Drives, plugs and cables in a welding robot's wrist sit behind an opening that must be closed against spatter and knocks, yet open quickly for service. With the wrist's bend axis as datum and z away from the forearm, the link's flat rim follows a 108 mm radius that runs into a tail 168 mm wide, ending at z −232 beside its 40 mm corners and, as the end is crowned, at z −237 in the middle; the rim is 20 mm wide and has M6 threads at (x, z) = (±56, 79), (±96, 17), (±91, −53), (±82, −126) and (±65, −213). Above the rim stand plugs, up to 34 mm high, and a cable clamp 50 mm wide and 45 mm high at z −88, whose 4 mm bridge lies across the rim out to x ±90 between z −90 and −74, with screw heads up to 9 mm above the rim; 300 covers are made a year.

The cover must clear a 45 mm high clamp, shrug off spatter and add little mass at the end of the arm. A356 aluminium, sand cast, gives a domed shell that sheds drips. At 300 a year a pattern is cheap, and spatter that would burn through a plastic shell leaves only a mark.

The dome is 52 mm high with a 5 mm wall, so 47 mm is free inside. Its outline follows the link's edge, which leaves no ledge to catch on a car body. The sides lean inward all the way up, so the pattern draws.

The rim is milled, to close flat on the link. Ten bosses inside carry the M6 screws. Each head sits on a flat 10 mm above the rim, in a 12 mm notch that is open to the edge, so a cutter can run in from the side and a driver reaches the screw straight on.

The part in build123d (millimetres):

```python
"""Carrier cover. Y is the wrist's bend axis, and z points away from the forearm. The rim lies at y = 0, and the dome rises toward -Y."""

from functools import cache
from math import acos, atan2, cos, degrees, hypot, radians, sin, tan
from typing import NamedTuple
from build123d import *

PIPE = 9.728
PITCH = {2.5: 0.45, 3: 0.5, 4: 0.7, 5: 0.8, 6: 1, 8: 1.25, PIPE: 0.907, 10: 1.5, 12: 1.75, 16: 2, 20: 2.5}
CLEAR = {2.5: 2.9, 3: 3.4, 4: 4.5, 5: 5.5, 6: 6.6, 8: 9, 10: 11, 12: 13.5, 16: 17.5}
POINT = 140  # drill point
LEAD_IN = 0.8
PLAY = 0.04
DOWEL_FLOAT = 2  # of a dowel along its slot
SPARE = 9  # a cast body is drawn this far past a face that is milled


class Holes(NamedTuple):
    """Like holes in one face, whose z points out of the metal. kind: drill, tap, ream or flat."""
    face: Plane
    spots: list
    d: float
    depth: float
    kind: str = "drill"
    fine: float = 0

    @property
    def pitch(self):
        return self.fine or PITCH.get(self.d, 0)

    @property
    def drill_d(self):
        return {"tap": round(self.d - self.pitch + 0.01, 1), "ream": self.d - (0.2 if self.d <= 13 else 0.5)}.get(self.kind, self.d)

    @property
    def drill_depth(self):
        return self.depth + {"tap": 3 * self.pitch, "ream": 2}.get(self.kind, 0)

    @property
    def places(self):
        return [self.face.location * Pos(*spot) for spot in self.spots]


class Bore(NamedTuple):
    """A stepped bore into a face: (diameter, depth) from the mouth inward, each mouth with a lead-in."""
    face: Plane
    steps: list


class DowelSlot(NamedTuple):
    """A blind slot that points at the pilot in the middle of its face: the pilot centres, and a dowel of diameter d only clocks."""
    face: Plane
    spot: tuple
    d: float
    depth: float

    @property
    def mouth(self):
        with BuildSketch(self.face) as slot:
            with Locations(self.spot):
                SlotCenterToCenter(DOWEL_FLOAT, self.d + PLAY, rotation=degrees(atan2(self.spot[1], self.spot[0])))
        return slot.sketch.face()


class Facing(NamedTuple):
    """All metal above the face, out to this diameter, is milled away."""
    face: Plane
    d: float


def facing(way, at, x=0, y=0):
    """The plane that looks along an axis ("+Z", "-Y" ...) and cuts it at that place; x, y shift it in itself."""
    normal = Vector(*[float(way[0] + "1") * (way[1] == axis) for axis in "XYZ"])
    plane = Plane(normal * (at if way[0] == "+" else -at), x_dir=(0, 1, 0) if way[1] == "X" else (1, 0, 0), z_dir=normal)
    return Plane(plane.from_local_coords((x, y, 0)), x_dir=plane.x_dir, z_dir=normal)


def polar(r, angle):
    return r * cos(radians(angle)), r * sin(radians(angle))


def outline(points, plane=Plane.XY):
    """A sketch through corners (x, y) or (x, y, radius)."""
    with BuildSketch(plane) as sketch:
        with BuildLine():
            Polyline(*[p[:2] for p in points], close=True)
        make_face()
        for x, y, radius in (p for p in points if len(p) == 3):
            fillet(sketch.vertices().sort_by_distance((x, y, 0))[0], radius)
    return sketch.sketch


def section(points):
    """Half section (radius, height) of a round piece about Z."""
    return outline(points, Plane.XZ)


def round_body(points, plane=Plane.XY):
    """A solid of revolution about the plane's z."""
    with BuildPart() as body:
        revolve(section(points), axis=Axis.Z)
    return plane.location * body.part


def band(inner, outer, low, high):
    return [(inner / 2, low), (outer / 2, low), (outer / 2, high), (inner / 2, high)]


def cutters(feature):
    """What a group of holes, a bore, a slot or a facing takes out of a piece."""
    if isinstance(feature, DowelSlot):
        return [Solid.extrude(feature.mouth, -feature.face.z_dir * feature.depth)]
    if isinstance(feature, Facing):
        return [round_body(band(0, feature.d, 0, 2 * SPARE), feature.face)]
    if isinstance(feature, Bore):
        points, top = [(0, 0)], 0
        for d, depth in feature.steps:
            points += [(d / 2 + LEAD_IN, -top), (d / 2, -top - LEAD_IN), (d / 2, -depth)]
            top = depth
        return [round_body([*points, (0, -top)], feature.face)]
    r, core, end = feature.d / 2, feature.drill_d / 2, feature.drill_depth
    step = [(core, -feature.depth), (core, -end)] if core < r else []
    tip = end + (0 if feature.kind == "flat" else core / tan(radians(POINT / 2)))
    tool = round_body([(0, 0), (r, 0), (r, -feature.depth), *step, (0, -tip)])
    return [place * tool for place in feature.places]


def machine(*features):
    """Cuts the features into the part that is being built."""
    for feature in features:
        add(cutters(feature), mode=Mode.SUBTRACT)


def pear(y, r, half, tail, corner):
    """The outline of a link at y: round about the Y axis, straight flanks, and a crowned tail toward -Z."""
    x, z, crown = half - corner, corner - tail, 12
    flank, end = degrees(atan2(z, x) + acos((r - corner) / hypot(x, z))), crown - 90

    def on_corner(angle, side):
        return side * (x + polar(corner, angle)[0]), y, z + polar(corner, angle)[1]

    hip = [(side * polar(r, flank)[0], y, polar(r, flank)[1]) for side in (1, -1)]
    tip = (0, y, on_corner(end, 1)[2] - on_corner(end, 1)[0] * tan(radians(crown / 2)))
    return Wire([Edge.make_three_point_arc(hip[1], (0, y, r), hip[0]),
                 Edge.make_line(hip[0], on_corner(flank, 1)),
                 Edge.make_three_point_arc(*(on_corner(a, 1) for a in (flank, (flank + end) / 2, end))),
                 Edge.make_three_point_arc(on_corner(end, 1), tip, on_corner(end, -1)),
                 Edge.make_three_point_arc(*(on_corner(a, -1) for a in (end, (flank + end) / 2, flank))),
                 Edge.make_line(on_corner(flank, -1), hip[1])])


def lofted(rows, ruled=False):
    """A link's body through rows (y, radius, half width of the tail, length of the tail, corner radius)."""
    return Solid.make_loft([pear(*row) for row in rows], ruled)


RIM = 20  # width of the face under a cover
COVER_WALL, COVER_SCREW, COVER_SEAT = 5, 6, 10
NOTCH = 12  # the screw seats open to the edge, so that a cutter can run in
CARRIER = (108, 84, 232, 40)
WRIST_CROWN = 52
VENT_W = 10


def cover_seats(shape):
    """Screws of a cover, each (x, z, the way to the edge): on each side two at the round end, two on the flank and one in the corner of the tail."""
    r, half, tail, corner = shape
    edge = RIM / 2 + 1
    flank = pear(0, r - edge, half - edge, tail - edge, corner - edge).edges().filter_by(GeomType.LINE).sort_by(Axis.X)[-1]
    ends = sorted((flank @ 0, flank @ 1), key=lambda p: -p.Z)
    right = [*((*polar(r - edge, angle), angle) for angle in (55, 10)),
             *(((p := ends[0] + (ends[1] - ends[0]) * k).X, p.Z, degrees(atan2(ends[0].Z, ends[0].X))) for k in (0.22, 0.62)),
             (half - corner + polar(corner - edge, -45)[0], corner - tail + polar(corner - edge, -45)[1], -45)]
    return [(side * round(x), round(z), round(90 - side * (90 - angle))) for x, z, angle in right for side in (1, -1)]


def cover_spots(shape):
    return [seat[:2] for seat in cover_seats(shape)]


def cover_notches(shape):
    """The middle lines of the notches that the screw heads lie in."""
    return [((x, z), (x + polar(RIM, angle)[0], z + polar(RIM, angle)[1])) for x, z, angle in cover_seats(shape)]


def crown_rows(shape, crown, wall=0):
    """Rows of a domed cover, from its rim at y = 0 to its top; with a wall, those of its inside."""
    r, half, tail, corner = shape
    rows = [(SPARE, r - wall + 0.4, half - wall + 0.4, tail - wall + 0.4, corner - wall)]
    for rise, inward in ((0.15, 0.012), (0.42, 0.06), (0.66, 0.19), (0.84, 0.4), (0.95, 0.68), (1, 1)):
        side = inward * (half - wall - 16)
        rows.append((-rise * (crown - wall), r - wall - 1.05 * side, half - wall - side, tail - wall - 0.45 * side, (corner - wall) * (1 - 0.75 * inward)))
    return rows


@cache
def cover_skin(shape, crown):
    return lofted(crown_rows(shape, crown))


@cache
def cover_room(shape, crown):
    with BuildPart() as room:
        add(lofted([(2 * SPARE, *crown_rows(shape, crown, COVER_WALL)[0][1:]), *crown_rows(shape, crown, COVER_WALL)[1:]]))
        boss = round_body([(0, -2 * SPARE - 1), (10.2, -2 * SPARE - 1), (12.4, crown), (0, crown)])
        add([facing("-Y", 0, *spot).location * boss for spot in cover_spots(shape)], mode=Mode.SUBTRACT)
    return room.part


def cover_cuts(shape):
    return {"rim": Facing(facing("+Y", 0), 2 * shape[2] + 60), "holes": Holes(facing("+Y", 0), flipped(cover_spots(shape)), CLEAR[COVER_SCREW], COVER_SEAT + 1)}


def flipped(spots):
    return [(x, -y) for x, y in spots]


shape = CARRIER
crown = WRIST_CROWN
vents = ()

with BuildPart() as cover:
    add(cover_skin(shape, crown))
    add(cover_room(shape, crown), mode=Mode.SUBTRACT)
    machine(*cover_cuts(shape).values())
    with BuildSketch(facing("-Y", -COVER_SEAT)):
        for ends in cover_notches(shape):
            SlotArc(Edge.make_line(*ends), NOTCH)
        for ends in vents:
            SlotArc(Edge.make_line(*ends), VENT_W)
    extrude(amount=crown, mode=Mode.SUBTRACT)

result = cover.part
```
